On each side of a toy robot's head sits a round ear, which should look like a small loudspeaker. The head closes round it in two halves, front and back. Measured from the head's middle, its round opening has a radius of 13.6 mm and ends about 31.3 mm out; behind that lip runs a groove of 15 mm radius, from 28 to 29.6 mm out. A key in the groove, 10.8 mm wide, leaves 14.1 mm above the ear's centre. The ear must not turn, rattle loose or offer an edge to a child, who could pull with 90 N. One shape has to serve both sides: 120,000 a year.

Since the head closes round the ear, the ear needs no screw or glue. A flange of 14.8 mm radius and 1.3 mm thickness lies in the groove with 0.15 mm of play on each face. A pull of 90 N shears it over 2π × 13.5 × 1.3 = 110 mm², which is only 0.8 MPa.

A flat 14 mm above the centre meets the head's key and keeps the ear from turning. The ear is symmetrical front to back, so turning it half round about the upright axis makes it fit the other side.

The visible disc fills the opening with 0.12 mm to spare at its root and ends level with the lip, so there is no edge to grip. It domes out to 32.6 mm and is hollowed behind, to about 2 mm at the centre, against sink marks. Eighteen blind dimples of 1.1 mm in two rings suggest a loudspeaker without letting dirt in.

It is moulded in silver ABS and gated at the back of the flange, out of sight.

The part in CadQuery (millimetres):

```python
"""Ear."""

import cadquery as cq

EAR_R, EAR_GROOVE, EAR_FLAT = 13.6, (15, 28, 29.6), 14

r, inner, outer = EAR_GROOVE
ear = (
    cq.Workplane("XY")
    .moveTo(30.6, 0)
    .lineTo(30.6, 1.5)
    .lineTo(29.9, EAR_R - 1.8)
    .lineTo(inner + 0.15, EAR_R - 1.6)
    .lineTo(inner + 0.15, r - 0.2)
    .lineTo(outer - 0.15, r - 0.2)
    .lineTo(outer - 0.15, EAR_R - 0.12)
    .lineTo(31.4, EAR_R - 0.2)
    .threePointArc((32.3, EAR_R / 2), (32.6, 1.5))
    .lineTo(32.6, 0)
    .close()
    .revolve(360, (0, 0, 0), (1, 0, 0))
)
ear = ear.cut(
    cq.Workplane("XY")
    .box(outer - inner, 18, r + 1 - EAR_FLAT, centered=(False, True, False))
    .translate((inner, 0, EAR_FLAT))
)
for radius, count in ((2.8, 6), (5.6, 12)):
    ear = ear.cut(
        cq.Workplane("YZ", origin=(31.9, 0, 0))
        .polarArray(radius, 0, 360, count)
        .circle(1.1 / 2)
        .extrude(33 - 31.9)
    )

result = ear
```
